We need 3,000 floors a year for a steel switch box that hangs on a wall, with a socket housing bolted underneath; outdoors, water that gets in must leave by a drain and not run into the socket. From the box's outer left and back faces, the 1.5 mm side walls end at 224 mm and the front at depth 122, where the left wall has an inward lip 7 mm wide. Four M6 bolts hold the housing at x 76.5 and 208, depths 12 and 62; three leads about 8 mm thick and an earth strap rise round x 116, depth 42; an 8 mm interlock rod slides 20 mm through the floor at x 192, depth 20.3; and an M6 drain screw sits at x 40, depth 62.

Water on the floor should find the drain first, and that sets the heights of the openings. The 62 mm lead opening has a drawn collar 3 mm high, and the rod passes through a boss raised by 3 mm. The drain's collar is only 1.5 mm high, so with the screw out, water spills there before it reaches the other two. Left open, three gaps at floor level would let it out sooner, and the drain would do nothing: between the flanges each back corner is open by 3 mm square, and the notch leaves a 1.5 mm slot behind the lip. So when the laps are welded, these gaps are filled too, by MIG over a copper backing bar. The fill stands at least 1.5 mm above the floor, level with the drain's rim, because the bends leave a groove against the walls up to that height. At the front it keeps this height, and only its face is ground flush with the lip's, for there the shut door's gasket holds the water in.

The drain collar also makes the thread 3 mm long, three turns of M6; the bare 1.5 mm sheet would give one and a half. The lead opening's collar turns the cut edge upward, away from the leads.

The part is DC01 sheet, which draws and welds well. A turret press pierces it and forms collars and boss with the same set-up, then a brake bends three flanges. These stand 18 mm high inside the back and side walls and give laps to weld. A notch at the front left, up to 7.2 mm from the box's left face, clears the lip. The rod's hole is 8.6 mm, 0.3 mm clear all round.

The part in OpenSCAD (millimetres):

```openscad
// Bottom wall.

$fn = 192;
eps = 0.01;

WIDTH = 224;
DEPTH = 122;
SHEET = 1.5;
LAP = 18;
RIM = 7;
CORNER = 2 * SHEET;  // outside radius of the bends
OUTLET = [116, -42];
OUTLET_D = 62;
DRAIN = [40, -62];
ROD_BOSS = 3;
BOLTS = [for (x = [76.5, 208], y = [-62, -12]) [x, y]];
TAP_COLLAR = 1.5;
AXIS_DEPTH = 39;
ROTOR_TURN = 60;
ROD_X = 192;
ROD_D = 8;
ROD_CRANK = 20;
ROD_OFF = 180 - ROTOR_TURN / 2;

function polar(r, angle) = r * [cos(angle), sin(angle)];

ROD_AT = polar(ROD_CRANK, ROD_OFF);
ROD_U = (ROD_AT.x - ROD_CRANK) / 2;
ROD_Y = -AXIS_DEPTH - ROD_U;

module rect(x0, x1, y0, y1) {
    translate([x0, y0]) square([x1 - x0, y1 - y0]);
}

module holes(places, d, z0 = -10, z1 = 10) {
    for (place = places)
        translate([place.x, place.y, z0]) cylinder(d = d, h = z1 - z0);
}

// Section of a bent-up edge: x runs outwards from the bend line, y up.
module flange_section() {
    lap = 1;  // runs back into the sheet
    step = 360 / $fn;
    polygon(concat(
        [[-lap, 0]],
        [for (a = [-90:step:0]) [0, CORNER] + polar(CORNER, a)],
        [[CORNER, LAP], [CORNER - SHEET, LAP]],
        [for (a = [0:-step:-90]) [0, CORNER] + polar(CORNER - SHEET, a)],
        [[-lap, SHEET]]
    ));
}

// Carries a sheet on from an edge (the sheet lies to its left), bent up.
module flange(start, end) {
    run = end - start;
    translate([end.x, end.y, 0])
        rotate([90, 0, atan2(run.y, run.x) - 90])
            linear_extrude(norm(run)) flange_section();
}

// A round dimple with walls at 45 degrees: its outside, and the hollow below.
module emboss(at, d, h, t) {
    translate([at.x, at.y, t - eps])
        cylinder(r1 = d / 2 + h + eps, r2 = d / 2, h = h + eps);
}

module emboss_hollow(at, d, h) {
    emboss(at, d, h, 0);
}

// The outside of a drawn collar around a hole.
module collar(at, d, h, t) {
    translate([at.x, at.y, 0]) cylinder(d = d + t, h = t + h);
}

// The gaps at the back corners and behind the wall's lip are filled when the
// box is welded, up to the drain's rim; no bead is drawn.
module bottom_tray() {
    left = SHEET + CORNER;
    right = WIDTH - SHEET - CORNER;
    back = -SHEET - CORNER;

    linear_extrude(SHEET) difference() {
        rect(left, right, -DEPTH, back);
        rect(0, RIM + 0.2, -DEPTH - eps, CORNER - DEPTH);
    }
    flange([left, back], [left, CORNER - DEPTH]);
    flange([right, -DEPTH], [right, back]);
    flange([right, back], [left, back]);
}

difference() {
    union() {
        bottom_tray();
        collar(OUTLET, OUTLET_D, 3, SHEET);
        collar(DRAIN, 6, TAP_COLLAR, SHEET);
        emboss([ROD_X, ROD_Y], 14, ROD_BOSS, SHEET);
    }
    holes([OUTLET], OUTLET_D);
    holes([DRAIN], 6);
    emboss_hollow([ROD_X, ROD_Y], 14, ROD_BOSS);
    holes([[ROD_X, ROD_Y]], ROD_D + 0.6);
    holes(BOLTS, 6.6);
}
```
